Two large aluminium rings in a spacecraft's launch structure are screwed together face to face, and something must bring them to the same place each time before the screws go in. There are two positions, opposite each other on a 609.6 mm circle; the nearest M6 screws are about 27 mm away on the same circle. The lower ring is 10 mm thick there and must not be pierced. The upper one is 6 mm thick, and nothing may stand above it. The screws' friction carries the launch loads, so the locator only has to hold position to a few hundredths of a millimetre and stay in the lower ring when the upper is lifted off. That makes 24 a year.

This is a job for a standard parallel pin, bought to ISO 2338: turned and ground steel is rounder than anything worth making for 24 pieces.

I choose 6 × 12. Half the length is pressed into the lower ring, where a blind hole 7.5 deep leaves 2.5 mm of floor. The other half fills the upper ring's 6 mm and ends flush. One diameter of press length holds the pin when the rings part.

The upper ring slides on with 0.02 of play. Over 610 mm, two round holes would fight the spacing error, so one pin gets a hole and the other a slot that points at the first. The chamfer at each end starts the press fit and leads the upper ring on.

The model, in CadQuery:

```python
"""Ring dowel."""

import cadquery as cq

d, length = 6, 12

result = (
    cq.Workplane("XY")
    .circle(d / 2)
    .extrude(length)
    .edges("%CIRCLE")
    .chamfer(0.1 * d)
)
```
